This pulley drives the fan of an exercise machine from the shaft that the user's cords turn. Depths are from the belt's middle plane.

- Belt: ribbed, section PJ, six ribs at 2.34 mm. It drives a 50 mm pulley, which must turn 2.5 to 2.9 times as fast.
- Shaft: 15 mm, ending 7 mm in front. A 5 x 5 x 16 key stands 2 mm proud of it. An M6 screw with an 18 mm washer clamps the pulley from the front.
- Rear stop: a shim 21 mm across, its face 11 mm behind.
- A speed sensor at radius 58 has its face 10 mm behind. It needs an 8 x 3 mm round magnet facing it, once a turn.
- Room: radius 75 with the belt on. Beyond radius 25, 9 mm behind.
- Torque: 28 N m with both hands pulling 300 N.
- 1,000 a year, in a unit where mass counts.

A diameter of 135 mm gives 135 / 50 = 2.7, in the middle of the range, and with its belt fits the 75 mm radius.

The key decides whether aluminium will do. The torque puts 28,000 / 7.5 = 3,730 N on a flank of 2 x 16 mm, or 117 MPa, which 6061-T6 bears easily. In steel the pulley would weigh about 1.3 kg instead of 0.45. Six 24 mm holes lighten the disc.

The rim is 15 mm wide. A 30 mm hub runs on to the shim, 3.5 mm past the rim. The front face stands 0.5 mm beyond the shaft's end, so the washer clamps the pulley and not the shaft.

Rim, grooves and bore are turned in one chucking, so the belt runs true. The holes are then drilled and the keyway broached. A pocket 8.1 mm across and 3 mm deep in the rear face holds the magnet flush, 2.5 mm from the sensor.

CAD program (OpenSCAD, mm):

```openscad
// Large pulley.

$fn = 96;

TUBE = 20;
FRAME_Y = 135;
B6002 = [15, 20.4, 32, 9];
PLATE_Y = 75;
PLATE_T = 4;
KEY_W = 5;
LARGE_D = 135;
BELT_Y = 62;
RIBS = 6;
RIB_PITCH = 2.34;
RIB_DEPTH = 2;
RIM_W = 15;
SENSOR_R = 58;
BACK_Y = FRAME_Y + TUBE / 2;
SPOOLS_Y = (PLATE_Y + PLATE_T + BACK_Y) / 2;
SPOOLS_HALF = (BACK_Y - PLATE_Y - PLATE_T) / 2;
SEAT_Z = SPOOLS_HALF - 4;  // from the spools' middle to the near face of the shaft's front bearing

RIB_PLACES = [for (k = [0 : RIBS - 1]) (k - (RIBS - 1) / 2) * RIB_PITCH];

PULLEY_HUB = SPOOLS_Y - SEAT_Z - B6002[3] - 1 - BELT_Y;
MAGNET_POCKET = [8.1, 3];  // diameter, depth
KEYWAY_W = KEY_W + 0.05;
KEYWAY_R = 9.8;
LIGHTENING_D = 24;

r = LARGE_D / 2;
w = RIM_W / 2;
eps = 0.01;

// Poly-V grooves of 40 degrees, ISO 9982 PJ, as a half section.
module belt_grooves(d, middle) {
    root = 0.25;
    top = 0.25 + RIB_DEPTH * 0.364;
    for (z = RIB_PLACES)
        translate([d / 2, middle + z])
            polygon([
                [eps, -top],
                [0, -top],
                [-RIB_DEPTH, -root],
                [-RIB_DEPTH, root],
                [0, top],
                [eps, top]
            ]);
}

// A half section through (radius, z) points, to revolve about z.
module half_section() {
    difference() {
        polygon([
            [7.5, -w], [r, -w], [r, w], [15, w],
            [15, PULLEY_HUB - 0.5], [14.5, PULLEY_HUB], [7.5, PULLEY_HUB]
        ]);
        belt_grooves(LARGE_D, 0);
    }
}

module keyway() {
    translate([0, -KEYWAY_W / 2, -20])
        cube([KEYWAY_R, KEYWAY_W, 40]);
}

module lightening() {
    for (a = [30 : 60 : 330])
        rotate([0, 0, a])
            translate([40, 0, -w - eps])
                cylinder(d = LIGHTENING_D, h = RIM_W + 2 * eps);
}

module magnet_pocket() {
    translate([0, SENSOR_R, w - MAGNET_POCKET[1]])
        cylinder(d = MAGNET_POCKET[0], h = MAGNET_POCKET[1] + eps);
}

difference() {
    rotate_extrude($fn = 360) half_section();
    keyway();
    lightening();
    magnet_pocket();
}
```
